A sweeper's battery sits low between its rear wheels. Design the floor that carries it and also ties the two wheel arches together. Datum: centreline, y from the nose, z from the ground.

The arches are 5 mm plates with inner faces at x = ±176. Their lower edges are at z = 65, from y = 803 to 1118, and stand on this floor to be welded. A cross wall's rear face is at y = 803; at x = ±110, z = 60 it has M5 weld nuts that reach back to y = 807. Rearward there is room to y = 1140, and nothing may hang below z = 50.

The battery weighs 24 kg and is 336 × 280 mm, centred at y = 968. Its feet take M6 screws from above at x = ±130, y = 819 and 1117. Allow three times its weight for bumps. Water and stones come up from the road. 200 a year.

With shocks the battery weighs 710 N, spread over a floor that spans 352 mm between the arches. As a simple beam, 3 mm steel sheet 320 mm wide sees 710 × 352 / 8 / 480 = 65 MPa. S235 yields at 235, so a flat sheet is enough and needs no bends.

It measures 374 × 320 mm. Each side reaches 6 mm past the arch's outer face, which gives a ledge for the weld. The rear edge is at y = 1130, to leave 13 mm behind the rear screws; the front edge stops 7 mm short of the cross wall, and so 3 mm clear of its nuts.

Threads in 3 mm would be too short for M6, so four 8.1 mm holes take weld nuts from below. They hang down to z = 57, inside the limit. The sheet is laser-cut and powder coated after welding.

CAD program (CadQuery, mm):

```python
"""Battery tray. It also ties the two arches together."""

import cadquery as cq

WELD_NUTS = {4: (9, 3.5), 5: (10, 4), 6: (11, 5)}  # DIN 929: across flats, height; every thread over M3 in 3 mm sheet has one
NUT_HOLE = {d: d + 2.1 for d in WELD_NUTS}
SHEET = 3
PLATE = 5
TRAY_Z = 65
BULKHEAD_Y = 800
RAIL_END_Y = 1130
ARCH_X = 176
BATTERY = (336, 280, 155)
BATTERY_Y = 968

half = ARCH_X + 2 * PLATE + 1
front = BULKHEAD_Y + 10

tray = (
    cq.Workplane("XY", origin=(0, (front + RAIL_END_Y) / 2, TRAY_Z - SHEET))
    .rect(2 * half, RAIL_END_Y - front)
    .extrude(SHEET)
    .edges("|Z")
    .fillet(5)
    .copyWorkplane(cq.Workplane("XY", origin=(0, BATTERY_Y, TRAY_Z)))
    .rarray(2 * 130, BATTERY[1] + 2 * 9, 2, 2)
    .hole(NUT_HOLE[6])
)

result = tray
```
